Two corners of a small ducted quadcopter need a propeller that turns anticlockwise, seen from above, and blows downward. Users replace it by hand after crashes. Datum: the top of the motor's can, on the shaft's axis, z up.

- Shaft: 0.8 mm diameter, plain, its end at z = 5.0. It is the only connection.
- The motor's holder reaches z = 0.4 and fixed vanes reach z = 0.3.
- Duct: bore radius about 16.0 mm beside the blades; its lip is at z = 6.1, and the blades must stay below it.
- Lift: 6 g in hover and 9.6 g at full throttle, at about 30,000 rpm with 0.64 mN m.
- It must not slip or climb off the shaft, and must survive touching a wall or a finger.
- Two are fitted and two are packed as spares: 400,000 a year.

At 30,000 rpm the tips run at 15.2 mm x 3,142 rad/s = 48 m/s, and they will hit things. I mould the propeller in PA6, which is tough in thin sections. A diameter of 30.4 mm leaves 0.8 mm to the duct.

Four cambered blades are twisted from about 32 degrees at 6.5 mm radius to 14 near the tip, because the blade's speed grows with radius. They thin from about 0.7 mm near the hub to 0.6 mm outside.

Only friction holds the hub. The bore is 0.78 mm, with limits of 0.72 and 0.78, so the widest still grips the 0.8 mm shaft. It is blind and 4 mm deep. The shaft's end bottoms in it and sets the underside at z = 1.0, 0.6 mm above the holder. The spinner is hollow round its boss, which keeps the boss's wall near 0.8 mm and the outer wall near 0.9 mm, and saves mass. The crown above the bore stays solid, 3.4 mm deep; it cools last and may sink or hold a void, so the mould's gate goes on top of it, on the axis, to feed it while it shrinks.

CAD program (CadQuery, mm):

```python
"""Propeller CCW."""

import cadquery as cq

PROP_D = 30.4
BLADES = 4
HUB_R, HUB_H, HUB_WALL, HUB_BOSS_R, HUB_HOLLOW = 3.3, 7.5, 0.9, 1.2, 4
PROP_BORE, PROP_BORE_DEPTH, HUB_DOT_D = 0.78, 4, 0.8  # the shaft bottoms in the bore, which sets the propeller's height
BLADE_EDGE, BLADE_CAMBER = 0.25, 0.06
AEROFOIL = [(0, 0), (0.135, 0.7), (0.3, 0.97), (0.5, 1), (0.85, 0.95), (0.95, 0.62), (1, 0)]  # share of the chord from the trailing edge, share of the swell between the edges
BLADE_STATIONS = [
    (2.2, 1.8, 4.6, -1.8, 0.6, 1),
    (4.5, 2.6, 4.5, -2.3, 0.55, 0.9),
    (6.5, 3.1, 4.1, -2.5, 0.55, 0.8),
    (10, 2.65, 2.95, -2.4, 0.5, 0.7),
    (13, 2.15, 2.25, -2.1, 0.7, 0.62),
    (15.5, 1.45, 1.8, -1.6, 1.05, 0.62),
]


def blade_points(station):
    """A station's camber line, from the trailing to the leading edge."""
    r, lead_y, lead_z, trail_y, trail_z, _ = station
    width = lead_y - trail_y
    return [cq.Vector(r, trail_y + width * s, trail_z + (lead_z - trail_z) * s + 4 * BLADE_CAMBER * width * s * (1 - s)) for s, _ in AEROFOIL]


def blade_section(station):
    """A cambered aerofoil with a rounded nose, which runs out to a fine trailing edge."""
    rise = [cq.Vector(0, 0, (BLADE_EDGE + (station[-1] - BLADE_EDGE) * swell) / 2) for _, swell in AEROFOIL]
    upper, lower = ([p + h * way for p, h in zip(blade_points(station), rise)] for way in (1, -1))
    steps = [s for s, _ in AEROFOIL]
    return cq.Wire.assembleEdges([
        cq.Edge.makeSpline(upper, parameters=steps),
        cq.Edge.makeLine(upper[-1], lower[-1]),
        cq.Edge.makeSpline(lower, parameters=steps),
        cq.Edge.makeLine(lower[0], upper[0]),
    ])


def make_propeller_ccw():
    """Drawn from the hub's underside (z = 0), which lies 1.0 above the top of the motor's can.
    Its plain bore is 0.02 tight on the shaft, so the core pin must be ground and tried to 0.01."""
    disc = cq.Workplane("XY").circle(PROP_D / 2).extrude(HUB_H).rotate((0, 0, 0), (0, 0, 1), 90)
    blade = cq.Workplane(obj=cq.Solid.makeLoft([blade_section(station) for station in BLADE_STATIONS])).intersect(disc)

    prop = (
        cq.Workplane("XZ")
        .lineTo(HUB_R, 0)
        .lineTo(HUB_R, HUB_H - (HUB_R - 0.5))
        .tangentArcPoint((0.5, HUB_H), relative=False)
        .lineTo(0, HUB_H)
        .close()
        .revolve(360, (0, 0, 0), (0, 1, 0))
    )
    for i in range(BLADES):
        prop = prop.union(blade.rotate((0, 0, 0), (0, 0, 1), i * 360 / BLADES))

    # the spinner is hollow round its boss
    hollows = (
        cq.Workplane("XZ")
        .polyline([(HUB_BOSS_R - 0.05, 0), (HUB_R - HUB_WALL + 0.05, 0), (HUB_R - HUB_WALL - 0.05, HUB_HOLLOW + 1), (HUB_BOSS_R + 0.05, HUB_HOLLOW + 1.6)])
        .close()
        .polyline([(0, 0), (PROP_BORE / 2 + 0.2, 0), (PROP_BORE / 2, 0.3), (PROP_BORE / 2, PROP_BORE_DEPTH), (0, PROP_BORE_DEPTH)])
        .close()
        .polyline([(0, HUB_H), (0, HUB_H - 0.12), (HUB_DOT_D / 2, HUB_H)])
        .close()
        .revolve(360, (0, 0, 0), (0, 1, 0))
    )
    return prop.cut(hollows)


result = make_propeller_ccw()
```
